Four switch poles stand side by side, and two M5 tie rods pull them against a steel box on the left. Something must take the rods' nuts at the right end, and also fix that end to the cabinet's mounting plate with two M5 screws.

Take x from the last pole's right face, y from the rotor axis and z from the mounting plate. A 2 mm plastic cap covers the pole's face. Its dome, 26.4 mm across, is centred at z = 37 and stands out to x = 5.8. The rods are at y = ±44, z = 43. There are 38 mm of width left.

Live cable tongues come as near as x = −7.5. Plastic collars shield them to x = −1.2 and y = ±59. Earthed steel must stay 14 mm from them, measured round the collar.

Should contacts weld, 18 N m at the handle puts 18 / 0.18 m = 100 N on this side's two screws. We build 20,000 switches a year.

Clamping needs a face across the poles, and mounting needs one on the cabinet's plate. An angle stamped from 2 mm DC01 gives both in one piece. Zinc plating protects it and lets it earth the tie rods through the mounting plate.

The upright web lies on the cap. It has 5.4 mm holes for the rods and a 27 mm hole that clears the dome. It ends at y = ±51. Round the collar, the path from the nearest tongue is then 6.3 + 8.5 = 14.8 mm, just above the 14 mm required.

The flange turns outward, away from the poles, so that a driver can reach the screws from the front. Their two slots are 5.5 mm wide and centred at x = 11.5. This is 7.5 mm from the web, so an M5 head sits on flat metal beyond the bend. The slots lie at y = ±25, and the 100 N divides into 50 N at each. The bend has an inside radius of 2 mm, one thickness.

CAD program (OpenSCAD, mm):

```openscad
// End plate. Takes the nuts of the tie rods; its flange has the two right forks, where a driver reaches them

$fn = 96;

AXIS = 37;  // rotor axis off the mounting plate
TIE_X = 6;
TIE_Y = 44;
TIE_HOLE = 5.4;
JOURNAL = 13.2;
CASE_Y = 51;
FORK_W = 5.5;
CAP_T = 2;
END_PLATE_T = 2;
END_PLATE_R = 2;
RIGHT_FORK_X = 11.5;
RIGHT_FORK_Y = 25;
eps = 0.01;

knee = END_PLATE_T + END_PLATE_R;
toe = RIGHT_FORK_X + 4;

function unit(v) = v / norm(v);

// The points of a right-angle corner b = [x, y, radius] between its neighbours a and c.
function rounded(a, b, c) =
    let (p = [b.x, b.y], r = b.z,
         u = unit([a.x, a.y] - p), v = unit([c.x, c.y] - p),
         steps = $fn / 4)
    r == 0 ? [p]
           : [for (i = [0:steps]) p + r * (u * (1 - sin(90 * i / steps)) + v * (1 - cos(90 * i / steps)))];

// A polygon of right-angle corners [x, y, radius].
module outline(corners) {
    n = len(corners);
    polygon([for (i = [0:n - 1])
        each rounded(corners[(i + n - 1) % n], corners[i], corners[(i + 1) % n])]);
}

// The corners of one half, followed by those of the other, with x and y scaled by s.
function mirrored(half, s) =
    concat(half, [for (i = [len(half) - 1:-1:0]) [s.x * half[i].x, s.y * half[i].y, half[i].z]]);

// The section of a right-angle bend about the origin, its ends lapping into the plates.
module elbow(r, t) {
    steps = $fn / 4;
    polygon(concat(
        [[eps, -r - t]],
        [for (i = [0:steps]) (r + t) * [-sin(90 * i / steps), -cos(90 * i / steps)]],
        [[-r - t, eps], [-r, eps]],
        [for (i = [steps:-1:0]) r * [-sin(90 * i / steps), -cos(90 * i / steps)]],
        [[eps, -r]]
    ));
}

module flange() {
    root = RIGHT_FORK_X - FORK_W / 2;
    far = RIGHT_FORK_Y + FORK_W / 2;
    near = RIGHT_FORK_Y - FORK_W / 2;
    half = [
        [CAP_T + knee, CASE_Y, 0],
        [toe, CASE_Y, 3],
        [toe, far, 1.2],
        [root, far, 2.7],
        [root, near, 2.7],
        [toe, near, 1.2]
    ];
    linear_extrude(END_PLATE_T)
        outline(mirrored(half, [1, -1]));
}

module bend() {
    translate([CAP_T + knee, 0, knee])
        rotate([90, 0, 0])
            linear_extrude(2 * CASE_Y, center = true)
                elbow(END_PLATE_R, END_PLATE_T);
}

module wall() {
    translate([CAP_T, 0, 0])
        rotate([90, 0, 90])
            linear_extrude(END_PLATE_T)
                difference() {
                    outline(mirrored([[CASE_Y, knee, 0], [CASE_Y, AXIS + 19, 5]], [-1, 1]));
                    translate([0, AXIS])
                        circle(JOURNAL + 0.3);
                    for (s = [1, -1])
                        translate([s * TIE_Y, AXIS + TIE_X])
                            circle(TIE_HOLE / 2);
                }
}

union() {
    flange();
    bend();
    wall();
}
```
